- One of two crossed handles of surgical pliers; it straddles the other.
- Datum: pivot axis, pliers closed; x toward the grips, y toward this grip.
- Front rivet at (−21.2, −8): journal 4.45 mm, tail 3.65 mm. Rear rivet at (21.4, 10.1): 3.95 and 3.15 mm. Heads 5.6 mm; tails through far cheek.
- A 9 mm wide jaw runs at each rivet, 0.1 mm free a side. The rear jaw's tail reaches (33, 10) when open.
- Two pivot rivets, 5.95 mm shanks; their shoulders seat on this part's inner faces, 13.6 mm apart.
- The other handle, 13.2 mm wide, crosses inside. Closed, its edges pass (−13, 0), (−3.5, −7.2) and (−3, 10), (11.5, 3.9). It turns 40°.
- Hand: 300 N at x = 100. Front rivet 3,200 N, rear 1,460 N.
- Grip within y = 35, x = 150; 80 g at most.
- Washed, steamed at 134 °C. 4,000 a year.

The cheeks must be 9.2 mm apart at the rivets and 13.6 mm apart at the pivot. One 2 mm sheet of 420 stainless does both: it is pressed into a U, and two slanting steps lift the middle of each cheek by 2.2 mm. A solid grip of this outline would weigh nearly 100 g by itself.

A square fold forms the U and the rear steps. A second tool, moving along the front step at 45°, closes the ears. The steps bend round a 2 mm inside radius, since a tighter one would crack. They stay clear of the rivet heads and the other handle's swing.

The back starts 28.5 mm behind the pivot, which leaves the fork open for the jaw. A 2 mm radius there eases the corner that every squeeze pulls on. The grip widens to 15.6 mm, with 18 shallow notches across its back.

The holes are reamed in line after pressing, larger in the cheek that takes the journals. Hardening follows. The front step remains the weakest place.

The part in FreeCAD (millimetres):

```python
"""Outer handle."""

from math import acos, cos, sin, tan

import FreeCAD as App
import Part
from FreeCAD import Vector

FRONT = (-21.2, -8)  # rivet that carries one jaw
REAR = (21.4, 10.1)  # rivet that guides the other
JAW_WIDTH = 9
FRONT_HOLE = 4.5  # its rivet carries the grip and the push of the tail
REAR_HOLE = 4  # in the near cheek, which takes the journal
SHEET = 2
SIDE_PLAY = 0.1  # on each side of a jaw
CHEEK_PLAY = 0.2  # between the cheeks of the two handles
FORK_GAP = JAW_WIDTH + 2 * SIDE_PLAY
FORK_WIDTH = FORK_GAP + 2 * SHEET
FORK_END = (28.5, 17)
FORK_RADIUS = 2  # leads the back into the cheeks without a notch or a feather edge
GRIP_WIDTH = 15.6
GRIP_FLARE = (30, 42)
BACK_LINE = [(-35, 19), (32, 19), (101, 33.4), (145, 18.6)]
BLEND_RADIUS = 30
BOW_RADIUS = 100
CROWN_RADIUS = 6
FORM_FOOT = -25
EAR_CORNER = (-24, -12.2)
UPPER_EDGE = [(-26, -7.8), (-24.2, -3.5), (-19, -1.6), (-11.5, 0.5), (-7, 4), (-3.5, 7.2), (4.5, 9.8), (16, 13.4), FORK_END]
LOWER_EDGE = [(-17.5, -13.1), (-3, -10), (11.5, -3.9), (30, 4.6), (50, 11.4), (80, 19.5), (102, 22.3), (120, 20.7),
              (128, 20), (133, 20.5), (135.5, 23)]
NOTCHES = 18  # on both grips
NOTCH_START = 30.5  # along the back line, from its rear end
NOTCH_PITCH = 3.6
NOTCH_RADIUS = 1.2
NOTCH_DEPTH = 0.3
FRONT_STEP = ((-18.8, -4.4), 45)
REAR_STEP = ((20.3, 7.5), 247)
STEP = SHEET + CHEEK_PLAY
STEP_RADIUS = SHEET  # a tighter step would crack
STEP_TOP = 15
EAR_STROKE = FRONT_STEP[1]  # from Y: after the square fold, a second tool closes the ears along the front step
RIVET_SHOULDER = 0.4  # a side, from the journal down to the tail
OUTER_NEAR = -1
PIVOT_OUTER_HOLE = 6


def upright(shape, point, heading):
    """A shape drawn along X from the origin, moved to a point and turned at an angle to X."""
    return shape.rotated(Vector(0, 0, 0), Vector(0, 0, 1), heading).translated(Vector(*point, 0))


def rounded_line(points, radii):
    """The edges of a line through points, in order, with its inner corners rounded."""
    edges, start = [], points[0]
    for before, corner, after, radius in zip(points, points[1:], points[2:], radii):
        back = (before - corner).normalize()
        ahead = (after - corner).normalize()
        half = back.getAngle(ahead) / 2
        reach = radius / tan(half)
        first, last = corner + back * reach, corner + ahead * reach
        middle = corner + (back + ahead).normalize() * (radius / sin(half) - radius)
        edges += [Part.makeLine(start, first), Part.Arc(first, middle, last).toShape()]
        start = last
    return edges + [Part.makeLine(start, points[-1])]


def slab(face):
    """A face in the XY plane, extruded both ways beyond the width of the tool."""
    return face.translated(Vector(0, 0, -GRIP_WIDTH)).extrude(Vector(0, 0, 2 * GRIP_WIDTH))


def back_line():
    """The edges of a handle's back, from its rear end."""
    return rounded_line([Vector(*point, 0) for point in BACK_LINE[::-1]], [BOW_RADIUS, BLEND_RADIUS])


def back_profile():
    """The line of a handle's back, closed well below the cheeks."""
    front, end = BACK_LINE[0], BACK_LINE[-1]
    points = [front, (front[0], FORM_FOOT), (end[0], FORM_FOOT), end]
    foot = Part.makePolygon([Vector(*point, 0) for point in points])
    return Part.Face(Part.Wire(back_line() + foot.Edges))


def plain_form(inset):
    """A handle's pressed form before trimming: its outside, or its inside for an inset of one sheet."""
    fork, grip = FORK_WIDTH / 2 - inset, GRIP_WIDTH / 2 - inset
    front, end = BACK_LINE[0][0], BACK_LINE[-1][0]
    profile = back_profile()
    if inset:
        profile = profile.makeOffset2D(-inset)
    side = [(front, fork), (GRIP_FLARE[0], fork), (GRIP_FLARE[1], grip), (end, grip)]
    near = [Vector(x, -40, -z) for x, z in side]
    far = [Vector(x, -40, z) for x, z in side[::-1]]
    radii = [BLEND_RADIUS, BLEND_RADIUS]
    edges = rounded_line(near, radii) + [Part.makeLine(near[-1], far[0])]
    edges += rounded_line(far, radii) + [Part.makeLine(far[-1], near[0])]
    plan = Part.Face(Part.Wire(edges))
    form = plan.extrude(Vector(0, 80, 0)).common(slab(profile)).removeSplitter()
    crown = [edge for edge in form.Edges if edge.BoundBox.YMin > 0 and abs(edge.CenterOfMass.z) > fork / 2]
    return form.makeFillet(CROWN_RADIUS - inset, crown)


def stepped_form(inset):
    """The outer handle's form: between two steps its cheeks stand out over the inner handle."""
    low, span, far = FORK_WIDTH / 2 - inset, 2 * STEP_RADIUS + SHEET, 90
    slope, hollow = acos(1 - STEP / span), STEP_RADIUS + inset
    crest = span - hollow
    outline = [
        (0, low),
        (hollow * sin(slope / 2), low + hollow * (1 - cos(slope / 2))),
        (hollow * sin(slope), low + hollow * (1 - cos(slope))),
        (span * sin(slope) - crest * sin(slope / 2), low + STEP - crest * (1 - cos(slope / 2))),
        (span * sin(slope), low + STEP),
        (far, low + STEP),
    ]
    upper = [Vector(x, -far, z) for x, z in outline]
    lower = [Vector(x, -far, -z) for x, z in outline[::-1]]
    edges = [
        Part.Arc(*upper[:3]).toShape(),
        Part.Arc(*upper[2:5]).toShape(),
        Part.makeLine(upper[4], upper[5]),
        Part.makeLine(upper[5], lower[0]),
        Part.makeLine(lower[0], lower[1]),
        Part.Arc(*lower[1:4]).toShape(),
        Part.Arc(*lower[3:]).toShape(),
        Part.makeLine(lower[5], upper[0]),
    ]
    step = Part.Face(Part.Wire(edges)).extrude(Vector(0, 2 * far, 0))

    middle = Part.makeBox(
        2 * far, STEP_TOP - inset - FORM_FOOT, far, Vector(BACK_LINE[0][0], FORM_FOOT, -far / 2)
    )
    for foot, heading in FRONT_STEP, REAR_STEP:
        middle = middle.common(upright(step, foot, heading)).removeSplitter()
    return plain_form(inset).fuse(middle).removeSplitter()


def spline(points):
    """A smooth curve through points in the XY plane."""
    curve = Part.BSplineCurve()
    curve.interpolate([Vector(*point, 0) for point in points])
    return curve


def side_outline():
    """The trimmed edges of ear, cheek and grip; behind the fork it takes in the whole back."""
    above = BACK_LINE[2][1]
    curve = spline([EAR_CORNER, *UPPER_EDGE])
    upper = curve.toShape()
    lower = spline([EAR_CORNER, *LOWER_EDGE]).toShape()

    # The fork's round touches the upper edge where its centre lies one radius ahead of the fork's end
    first, stop = upper.FirstParameter, upper.LastParameter
    start = (first + stop) / 2
    for _ in range(40):
        middle = (start + stop) / 2
        if upper.valueAt(middle).x - FORK_RADIUS * upper.tangentAt(middle).y < FORK_END[0] - FORK_RADIUS:
            start = middle
        else:
            stop = middle
    touch, way = upper.valueAt(start), upper.tangentAt(start)
    upper = curve.toShape(first, start)
    centre = touch + Vector(-way.y, way.x, 0) * FORK_RADIUS
    round_end = centre + Vector(FORK_RADIUS, 0, 0)
    round_middle = centre + (touch + round_end - centre * 2).normalize() * FORK_RADIUS

    corners = [
        round_end,
        Vector(FORK_END[0], above, 0),
        Vector(LOWER_EDGE[-1][0], above, 0),
        Vector(*LOWER_EDGE[-1], 0),
    ]
    edges = [upper, Part.Arc(touch, round_middle, round_end).toShape()]
    edges += [Part.makeLine(a, b) for a, b in zip(corners, corners[1:])]
    return Part.Face(Part.Wire([*edges, lower]))


def grip_notches():
    """A row of round bars that lie across the back."""
    bars = []
    for k in range(NOTCHES):
        edges = back_line()
        along = NOTCH_START + k * NOTCH_PITCH
        while along > edges[0].Length:
            along -= edges.pop(0).Length
        place = edges[0].getParameterByLength(along)
        point, way = edges[0].valueAt(place), edges[0].tangentAt(place)
        lift = NOTCH_RADIUS - NOTCH_DEPTH  # always up, out of the back
        centre = Vector(point.x + way.y * lift, point.y - way.x * lift, -GRIP_WIDTH / 2)
        bars.append(Part.makeCylinder(NOTCH_RADIUS, GRIP_WIDTH, centre))
    return Part.makeCompound(bars)


def through_hole(place, diameter):
    """A bar that cuts a hole through both cheeks."""
    return Part.makeCylinder(diameter / 2, 2 * GRIP_WIDTH, Vector(*place, -GRIP_WIDTH))


part = (
    stepped_form(0)
    .cut(stepped_form(SHEET))
    .removeSplitter()
    .cut(grip_notches())
    .common(slab(side_outline()))
    .removeSplitter()
)
fork_slot = Part.makeBox(40, 30, FORK_GAP, Vector(-40, -15, -FORK_GAP / 2))
fork_slot = fork_slot.makeFillet(FORK_RADIUS, [edge for edge in fork_slot.Edges if edge.BoundBox.YLength > 29])
part = part.cut(upright(fork_slot, FORK_END, EAR_STROKE))

# Pivot and rivet holes, in line through both cheeks; the near cheek takes a rivet's journal, the far one its tail
part = part.cut(through_hole((0, 0), PIVOT_OUTER_HOLE))
for place, hole in (FRONT, FRONT_HOLE), (REAR, REAR_HOLE):
    part = part.cut(through_hole(place, hole - 2 * RIVET_SHOULDER))
    part = part.cut(Part.makeCylinder(hole / 2, FORK_WIDTH, Vector(*place, 0), Vector(0, 0, OUTER_NEAR)))

result = part.removeSplitter()
Part.show(result)
```
